- Front panel that carries an air outlet grille of about 2.2 kg.
- Datum: x = 0 at the cabinet's middle, y = 0 at its front face, z = 0 at the floor.
- Grille, centred at z = 1,614 and put in from the front: its neck is 466 wide × 359 high, and pivot pins reach x = ±234.8. Its 528 × 421 border lies on the panel. M5 screws at x = ±205, z = 1,614 ± 194.5, and at x = ±248, z = 1,614.
- Side panels: outer faces at x = ±299 from y = 26 back; M5 nuts at y = 38, z = 1,359, 1,589 and 1,819.
- Panel below ends at z = 1,326.5; the lid's rim starts at z = 1,852.
- A sheet stands behind at y = 27, and the sides' lips at y = 26.
- Damp indoor air; 300 a year.

The grille goes in complete, so its pins must pass through the panel. That makes the opening 472 × 361 mm: 1.2 mm beyond the pins at each side and 1 mm clear of the neck above and below. The border hides the edge.

One millimetre of DC01 steel holds little more than one turn of an M5 thread. Six 6.4 mm holes therefore take clinch nuts for the grille's screws, at least 8 mm of metal away from the opening.

The panel is a folded tray, 600.6 × 524 mm, with a 1 mm seam below and 0.5 mm under the lid. Side flanges 47 mm deep lap the cabinet's sides by 21 mm and take six screws. Top and bottom flanges of 15 mm stiffen the edges and stay clear of the sheet behind. It is laser cut, bent on a press brake and powder coated, with the nuts masked.

The model, in OpenSCAD:

```openscad
// Upper front.
//
// The outer face lies on z = 0, and z points into the cabinet. y points up from the panel's middle, 1,589.5 mm above the floor.

$fn = 96;

W = 600;
// sheet, inside bend radius, and play a side where a cover laps over
T = 1;
R = 1;
FIT = 0.3;
SEAMS = [-0.5, 360, 1327, 1852];  // the lower front stands on the floor
SEAM_GAP = 1;
FRONT_DEEP = 47;
FRONT_SCREW_Y = 38;
FRONT_LIPS = [15, 24.5, 15];  // depth of the top and bottom flanges of the lower, middle and upper front panels
FRONT_SCREW_Z = [[28, 327], [391, 624, 843, 1062, 1295], [1359, 1589, 1819]];
SCREW_HOLE = 6;
NUT_HOLE = 6.4;
GRILLE = [462, 355];  // clear opening
GRILLE_Z = 1614;
GRILLE_SCREW_U = 17;
GRILLE_SCREW_X = 205;

function mid(span) = (span[0] + span[1]) / 2;
function length(span) = span[1] - span[0];

// Rectangle standing on y = 0, with its two lower corners rounded.
module round_bottom(w, high, radius) {
    hull() {
        for (s = [-1, 1])
            translate([s * (w / 2 - radius), radius])
                circle(r = radius);
        translate([-w / 2, radius])
            square([w, high - radius]);
    }
}

// Sheet bent up at both sides (x), w wide outside, on z = 0.
module channel(w, long, high, radius = R) {
    rotate([90, 0, 0])
        linear_extrude(height = long, center = true)
            difference() {
                round_bottom(w, high, radius + T);
                translate([0, T])
                    round_bottom(w - 2 * T, high, radius);
            }
}

// A sheet of w x h outside, on z = 0, with flanges at its sides (x) and ends (y) and open corners.
module pan(w, h, sides, ends, radius = R) {
    flat_w = w - 2 * (radius + T);
    flat_h = h - 2 * (radius + T);
    channel(w, flat_h, sides, radius);
    rotate([0, 0, 90])
        channel(h, flat_w, ends, radius);
}

module make_front(k) {
    span = [SEAMS[k], SEAMS[k + 1]];
    difference() {
        pan(W + 2 * FIT, length(span) - SEAM_GAP, FRONT_DEEP, FRONT_LIPS[k]);
        // screws
        for (z = FRONT_SCREW_Z[k])
            translate([0, z - mid(span), FRONT_SCREW_Y])
                rotate([0, 90, 0])
                    cylinder(d = SCREW_HOLE, h = 2 * W, center = true);
    }
}

grille_y = GRILLE_Z - mid([SEAMS[2], SEAMS[3]]);

module window() {
    translate([0, grille_y, 0])
        linear_extrude(height = 10, center = true)
            offset(r = 1) offset(delta = -1)
                square([GRILLE[0] + 10, GRILLE[1] + 6], center = true);
}

screw_x = GRILLE[0] / 2 + GRILLE_SCREW_U;
screw_y = GRILLE[1] / 2 + GRILLE_SCREW_U;

module grille_screws() {
    points = concat(
        [for (x = [-GRILLE_SCREW_X, GRILLE_SCREW_X], y = [-screw_y, screw_y]) [x, y]],
        [[-screw_x, 0], [screw_x, 0]]
    );
    translate([0, grille_y, 0])
        for (p = points)
            translate(p)
                cylinder(d = NUT_HOLE, h = 10, center = true);
}

difference() {
    make_front(2);
    window();
    grille_screws();
}
```
